- Clamps the outer rings of a bearing pair, so that a ball screw cannot shift lengthwise.
- Datum: the mouth of the bearing seat, in an aluminium block.
- Seat: 47 mm bore, 31 mm deep. The pair fills the bottom 28 mm.
- Cover over the mouth: 6 mm steel with a 40 mm bore, pulled down by four M5 screws on a 48 mm square.
- A lock nut of 32 mm diameter turns inside, at up to 1,875 rpm.
- The inner rings, up to 28.6 mm diameter, must not be touched.
- Thrust: up to 1,600 N either way, reversing at every step.
- Indoor use, greased. 100 a year.

The pair leaves 3.0 mm to the mouth of the seat. A ring of exactly that length might clamp or might rattle, so I make it 3.8 mm. With a pair of full width it stands 0.8 mm proud, and the cover's screws pull on the ring and not on the block.

Standing 0.2 mm proud is not enough for every pair. Bearings made for pairing may each be up to 0.25 mm narrow, so the pair can be 0.5 mm short; a ring of 3.2 mm then ends 0.3 mm below the mouth, and the screw can shift. At 3.8 mm the ring stands 0.3 to 0.8 mm proud, which also leaves room for the tolerances of seat and ring.

The outside is 46.8 mm, which drops into the 47 mm seat without a fit. The bore is 40 mm, the same as the cover's. It clears the turning lock nut by 4 mm all round and presses only on the outer ring.

The face has π/4 x (46.8² - 40²) = 464 mm². The cover's screws load it more than the thrust does, but they must be tightened only lightly. The cover is 66 mm square and rests on the ring alone, so the screws bend it across the two strips of 13 x 6 mm beside its bore. Half their pull acts 24 mm from the middle, and half the ring's push on average 2/π x 23.4 = 14.9 mm. At 5 N m an M5 pulls about 5 / (0.2 x 0.005) = 5,000 N; that gives 10,000 x 9.1 / (2 x 13 x 6² / 6) = 583 MPa, and the cover stays bent. The screws therefore get 1 N m and threadlocker. Four then pull 4,000 N, 2.5 times the thrust. With the 1,600 N on top the cover has 2,800 x 9.1 / 156 = 163 MPa and the ring 5,600 / 464 = 12 MPa. S235 yields at 235 MPa, so plain S235 is enough. What counts is that both faces are parallel. The ring is therefore turned, bored and parted off in one chucking, then tumbled and zinc-plated.

The part in FreeCAD (millimetres):

```python
"""Thrust ring. z = 0 is its face on the bearings, 3 mm inside the mouth of the seat; z points out toward the cover."""

import FreeCAD as App
import Part
from FreeCAD import Vector

CAP_BORE = 40
FLOAT = 1.5
NIP = 0.8  # how far it stands proud on a pair of full width; a pair can be 0.5 short

outside = 46.8
bore = CAP_BORE
length = 2 * FLOAT + NIP

ring = Part.makeCylinder(outside / 2, length)
result = ring.cut(Part.makeCylinder(bore / 2, length + 2, Vector(0, 0, -1)))

Part.show(result)
```
